We need an open storage bin on a monitor trolley, for accessories up to 5 kg and for the monitor's power supply, which is 60 × 70 × 100 mm high and stands in it.

Datum: the floor of the 2 mm deep channel in the front of the trolley's column, on its centre line. A flat steel bracket, 76 mm wide, reaches 160 mm forward. It has four M5 threads, 26 mm to each side, at 60 and 145 mm out. The bin sits on top. The work surface's tray is 306 mm above the bracket and is 225 mm wide to each side. Stay within that width, and no more than 320 mm forward.

Door sills give jolts of 3 g. The bin is wiped with disinfectant, and hands reach in all day. Yearly need: 120.

A folded pan is the cheapest stiff box at this volume, because laser and press brake need no tooling. I take DC01, which bends cleanly, in 1.52 mm, and powder coat it.

The bin is 420 × 200 mm and 98 high, so the power supply stands in it almost hidden. The walls do more than hold things in. The bracket supports only the middle 76 mm, and each side overhangs 172. With 5 kg at 3 g, about 6 N m acts at the bracket's edge. The flat floor alone would see some 80 MPa and sag. The front and rear walls act as beams and bring it to about 1.3 MPa.

The corners stay open, with the walls stopping 3.8 mm short. That avoids welding and lets cleaning fluid out. Four 5.5 mm holes take the M5 screws from inside. The cut edges are brushed to a 0.3 mm break before coating, for the hands that reach in. The eight upper corners of the walls are rounded to 5 mm in the laser-cut blank. With the 0.3 mm break alone they would stay square points, which can scratch a hand or tear a glove.

The model, in CadQuery:

```python
"""Bin. The origin is the middle of its underside, 112 mm in front of the brief's datum; +Y points to the column."""

import cadquery as cq

EDGE_BREAK = 0.3
CLEARANCE = {2: 2.4, 2.5: 2.9, 3: 3.4, 4: 4.5, 5: 5.5, 6: 6.6, 8: 9, 10: 11}

SLEEVE_SECTION = (118, 84, 16)
SLEEVE_FRONT = -SLEEVE_SECTION[1] / 2 + 2  # the floor of its channel
TRAY_T = 1.52
BIN = (420, 200, 98)
BRACKETS = {"Bin bracket": (76, 160)}


def channel(width, height, thickness, length):
    """A bent channel that stands on its back."""
    t = thickness
    outside = (
        cq.Workplane()
        .box(width, length, height, centered=(True, True, False))
        .edges("|Y and <Z")
        .fillet(2 * t)
    )
    inside = (
        cq.Workplane(origin=(0, 0, t))
        .box(width - 2 * t, length, height, centered=(True, True, False))
        .edges("|Y and <Z")
        .fillet(t)
    )
    return outside.cut(inside)


def pan_holes(name, centre_y):
    width, reach = BRACKETS[name]
    return [
        (x, SLEEVE_FRONT - out - centre_y)
        for x in (12 - width / 2, width / 2 - 12)
        for out in (60, reach - 15)
    ]


BIN_Y = SLEEVE_FRONT - 12 - BIN[1] / 2
PAN_RELIEF = 2 * TRAY_T + 0.8  # open corners
CORNER_R = 5  # of the walls' upper corners, for the hands that reach in


def make_pan(length, width, height):
    """A floor with four walls bent up and open corners."""
    ends = channel(length, height, TRAY_T, width - 2 * PAN_RELIEF)
    sides = channel(width, height, TRAY_T, length - 2 * PAN_RELIEF).rotate((0, 0, 0), (0, 0, 1), 90)
    return ends.union(sides)


def is_cut_edge(edge):
    """Along a face of the sheet, neither across its thickness nor where a bend begins or ends."""
    across = abs(edge.Length() - TRAY_T) < 0.001
    bend_line = edge.Length() > BIN[1] / 2 and edge.Center().z < 3 * TRAY_T
    return not across and not bend_line


pan = make_pan(*BIN)
pan = pan.edges(">Z").filter(lambda edge: edge.Length() < 2 * TRAY_T).fillet(CORNER_R)
pan = pan.edges().filter(is_cut_edge).chamfer(EDGE_BREAK)

holes = (
    cq.Workplane()
    .pushPoints(pan_holes("Bin bracket", BIN_Y))
    .circle(CLEARANCE[5] / 2)
    .extrude(TRAY_T)
)

result = pan.cut(holes)
```
